A sliding oven rack needs a stop under each side of its frame, a 5 mm round steel wire. Take that wire's centre line as datum: the oven wall is 4.5 mm outboard, and the outer face of the guide is 5.5 mm inboard. The guide is two stacked 5 mm rods, reaching 10 mm below the frame, and its front end turns outward across the stop's path. One stop may take a 150 N pull on the lower rod, 7.5 mm below the frame, at up to 300 °C. The cook lifts the rack to free the stops, and handles them when washing it. That makes 200,000 stops a year.

At 200,000 a year I want a piece that comes off a heading machine in one blow, so this is a peg of C10C cold-heading steel, resistance welded on end to the frame.

It is 16 mm long and sinks 1 mm in the weld. The 15 mm left passes the guide by 5 mm, enough to catch reliably without a high lift.

The foot flares to 6 mm for a wider weld, with a 0.5 mm rim for the weld to take up. It still clears the guide by 2.5 mm and the wall by 1.5 mm. The flare tapers to a 4 mm shank over 2 mm.

The shank starts 1.5 mm below the frame once welded, so the lever is 6 mm: 150 × 6 / 6.28 = 143 MPa. A 3 mm shank would see 340 MPa. A hot pull test must confirm the 4 mm one. The tip has a 1.5 mm radius, so it doesn't scratch. It is chrome plated with the rack.

CAD program (FreeCAD, mm):

```python
"""Stop peg. A weld stud with a flared foot. It meets the turned end of the oven's guide.

It is drawn upside down: the foot's face is at z = 0, and +z is downward in the oven.
"""

import FreeCAD as App
import Part
from FreeCAD import Vector

UPSET = 1                # length that the weld to the frame uses up
PEG_D = 4
PEG_REACH = 15           # from the frame, once welded
PEG_TIP_R = 1.5
PEG_FOOT_D = 6
PEG_RIM = 0.5            # the foot's edge, which the weld takes up
PEG_FLARE = 2
PEG_LENGTH = PEG_REACH + UPSET    # the foot sinks onto the frame by the upset; drawn as before welding

rim = Part.makeCylinder(PEG_FOOT_D / 2, PEG_RIM)
flare = Part.makeCone(PEG_FOOT_D / 2, PEG_D / 2, PEG_FLARE, Vector(0, 0, PEG_RIM))
shank = Part.makeCylinder(PEG_D / 2, PEG_LENGTH - PEG_RIM - PEG_FLARE, Vector(0, 0, PEG_RIM + PEG_FLARE))
peg = rim.multiFuse([flare, shank]).Solids[0]

tip_edges = [e for e in peg.Edges if e.BoundBox.ZMin > PEG_LENGTH - 0.01]
peg = peg.makeFillet(PEG_TIP_R, tip_edges)

result = peg
Part.show(result)
```
